On top of a steel post, 44.45 mm in diameter with a 38 mm bore, this part carries a navigation laser of 1 kg. From the post's axis, the laser's case is centred 33 mm forwards and measures 112 mm across and 116 along. It stands on three M5 levelling studs: two at 42 mm either side, 3 forwards, and one in the middle, 77 forwards. Its 5 mm cable comes up inside the post and needs a rubber sleeve for a 20 mm hole. A mast rises past, 70 mm behind the axis. The laser must keep its level on rough floors. 200 a year.

The laser needs a stiff, flat seat that reaches forwards from the post. A plate of 6.35 mm S235, laser-cut with drilled small holes, gives that and welds directly to the steel post.

It is 140 mm square and centred under the laser's case, so it stands out 12 to 14 mm all round and takes a knock before the case does. Its back edge is 37 mm behind the post's axis, 33 mm short of the rising mast. The corners have a 25 mm radius.

Three 5.5 mm holes take the levelling studs with nuts above and below. The nearest are 42 mm from the post's axis, which leaves a spanner room beside the tube. The 20 mm hole for the cable's sleeve lies on the post's axis, well inside the bore, so the weld round the tube is not interrupted.

CAD program (CadQuery, mm):

```python
"""Laser plate. Origin: under the middle of the laser's case, on the underside; y runs backwards, so the post's axis is at y = 33."""

import cadquery as cq

T6 = 6.35
CLEAR = {3: 3.4, 4: 4.5, 5: 5.5, 6: 6.6, 8: 9, 10: 11, 12: 13.5, 16: 17.5}
GROMMET_D = 20
POST_Y = -85
LASER_Y = -118
LASER_PLATE = (140, 140)
LASER_SCREWS = ((-42, 30), (42, 30), (0, -44))


plate = (
    cq.Workplane("XY")
    .rect(*LASER_PLATE)
    .extrude(T6)
    .edges("|Z")
    .fillet(25)
)

plate = plate.cut(
    cq.Workplane("XY")
    .pushPoints(LASER_SCREWS)
    .circle(CLEAR[5] / 2)
    .extrude(T6)
)
plate = plate.cut(
    cq.Workplane("XY")
    .center(0, POST_Y - LASER_Y)
    .circle(GROMMET_D / 2)
    .extrude(T6)
)

result = plate
```
